We need a post that carries a guide roller and ties a printed bracket below to a 3 mm top plate above. One piece, please, so that it sets both.

Let z = 0 be the top of the roller's upper bearing. Two bearings of 10 mm bore fill z −22 to 0 with a spacer between; their inner rings are 11.7 mm outside. Below them come a metal seat with a 9.1 mm bore and the bracket's reamed 9 mm hole, which ends at z −36. An M5 bolt with a washer must squeeze bracket, seat and inner rings together from below. The top plate's underside is at z 42, with an 8 mm hole and an M5 screw from above. A rubber sleeve of 16.5 mm bore grips you from z 1 to 9. A collar drops on from the top: 14.2 mm bore, with a 17.2 mm recess at z 21 to 23.

The roller pushes sideways with up to 150 N at z −9. Build quantity: 8 a year.

Every face is round about one axis, so this is a turned part. As a beam held in bracket and plate, 150 N gives about 2.2 N m near the roller, or 22 MPa in a 10 mm section. 6061 is ample, and light.

The journal is 9.98 mm, so the bearings slip on by hand. Above it an 11.5 mm shoulder, 1 mm high, touches only the inner ring before the body grows to 17 mm, which stretches the rubber sleeve. The neck is 14 mm for the collar, and the step at z 23 carries the collar's recess.

The lower spigot is 8.95 mm and ends at z −35.2, 0.8 mm inside the bracket. If it reached through, the bolt would tighten against the post and leave the bearings loose. The same thinking sets the upper pilot: 7.97 mm across but only 2.5 mm high, so the washer clamps the 3 mm plate. Both ends are tapped M5, 13 mm deep.

The part in CadQuery (millimetres):

```python
"""Post. Its pilot centres the top plate. Its spigot ends inside the bracket, so that the lower bolt squeezes boss, seat and inner rings."""

import cadquery as cq

TAP_DRILL = {3: 2.5, 4: 3.3, 5: 4.2, 8: 6.8}
BEARING = {"624": (4, 13, 5, 6.9), "695": (5, 13, 4, 7.6), "MR105": (5, 10, 4, 7), "6700": (10, 15, 4, 11.7),  # bore, outside, width, inner ring
           "6704": (20, 27, 4, 22.3), "6801": (12, 21, 5, 14.9), "6803": (17, 26, 5, 19.9)}
EDGE = 0.3  # lead-in on seats and shaft ends
SLIP = 0.02  # the play of a bearing's seat that goes together by hand
BASE_Z = 61
BASE_T = 5
DECK = BASE_Z + BASE_T
BRACKET_H = 86
BOSS_H = 13
POST_D = 17
POST_TOP = 196
POST_SHOULDER_D = 11.5
COLLAR_RECESS = 2
POST_NECK_D = 14
POST_THREAD = 13
POST_SEATS, PILOT_H, POST_PINCH = (9, 8), 2.5, 0.8  # the reamed holes in bracket and top plate; how far the spigot ends inside its boss
ROLLER_Z = DECK + BRACKET_H + 1
ROLLER_H = 22
TOP_Z = 217

JOURNAL_R, JOURNAL_L, SPIGOT_END = (BEARING["6700"][0] - SLIP) / 2, ROLLER_H - EDGE, POST_PINCH - ROLLER_H - 1 - BOSS_H
POST_Z, SPIGOT_D, PILOT_D = ROLLER_Z + ROLLER_H, POST_SEATS[0] - 0.05, POST_SEATS[1] - 0.03
POST_FOOT = [(JOURNAL_R, 0), (POST_SHOULDER_D / 2, 0), (POST_SHOULDER_D / 2, 1), (POST_D / 2, 1)]
POST_STEP = POST_TOP + COLLAR_RECESS - POST_Z
POST_L = TOP_Z - POST_Z
POST_END = TOP_Z + PILOT_H - POST_Z
POST_LOWER = [(SPIGOT_D / 2 - EDGE, SPIGOT_END), (SPIGOT_D / 2, SPIGOT_END + EDGE), (SPIGOT_D / 2, -JOURNAL_L), (JOURNAL_R, 2 * EDGE - JOURNAL_L), *POST_FOOT]
POST_UPPER = [(PILOT_D / 2 - 0.5, POST_END), (PILOT_D / 2, POST_END - 0.5), (PILOT_D / 2, POST_L), (POST_NECK_D / 2, POST_L), (POST_NECK_D / 2, POST_STEP), (POST_D / 2, POST_STEP)]
POST_DRILLED = POST_THREAD + 2.5

post = (
    cq.Workplane("XZ")
    .polyline([(0, SPIGOT_END), *POST_LOWER, *POST_UPPER[::-1], (0, POST_END)])
    .close()
    .revolve(360, (0, 0, 0), (0, 1, 0))
)
for end in (">Z", "<Z"):
    post = post.faces(end).workplane().cboreHole(TAP_DRILL[5], 5, POST_THREAD, depth=POST_DRILLED)

result = post
```
